A flat sheet cover closes the front of a router's cross beam. Something has to join each end of it to the beam's side plate, and that is this part. Two per machine, 800 a year.

Datum: the side plate's inner face is y 0, the back of the cover is x 0 (x to the rear), and the beam's middle height is z 0.

- Two M4 screws come through the side plate at x 4, z ±43, and reach 9.5 past its face.
- Three M4 screws come through the cover at y 7.5, z -53, 0 and 53, and reach 6 past its back.
- A carriage passes at x 9, right up to the side plate. Its top and bottom plates reach forward over and under the cover, at z ±66.
- The only load is a hand that leans on the cover.

Two rows of threads at right angles are all that is asked, so a piece of 15 x 8 flat bar does it: 6061, sawn to 122, tapped in a jig, tumbled and anodised.

The bar is 8 mm thick toward the carriage, which passes at 9, so 1 mm stays free. It also gives the cover screws' 6 mm full thread. The 15 mm side takes the 9.5 mm of the side plate's screws and puts the cover's screw line, 7.5 from the side plate, on the bar's middle.

All five threads go right through, so chips and coating fluid drain and no tap has to stop at a bottom. The two rows are 10 mm apart where they come closest, at 43 and 53, so the crossing holes never meet.

At 122 long, the bar runs 8 mm past the outer cover screws, and its ends, at z ±61, stay 5 mm clear of the carriage's plates.

The part in CadQuery (millimetres):

```python
"""Batten. The origin is the bar's middle, which lies at x 4, y 7.5, z 0 from the brief's datum."""

import cadquery as cq

X_SHAFT_V = 43
BATTEN_T, BATTEN_W, FRONT_COVER_H, COVER_SCREW_V = 8, 15, 122, 53
BATTEN_END_TAPS = 4
BATTEN_COVER_TAPS = 4

batten = (
    cq.Workplane("XY")
    .box(BATTEN_T, BATTEN_W, FRONT_COVER_H)
    .faces("<Y")
    .workplane(origin=(0, 0, 0))
    .rarray(1, 2 * X_SHAFT_V, 1, 2)
    .hole(BATTEN_END_TAPS)
    .faces("<X")
    .workplane(origin=(0, 0, 0))
    .rarray(1, COVER_SCREW_V, 1, 3)
    .hole(BATTEN_COVER_TAPS)
)

result = batten
```
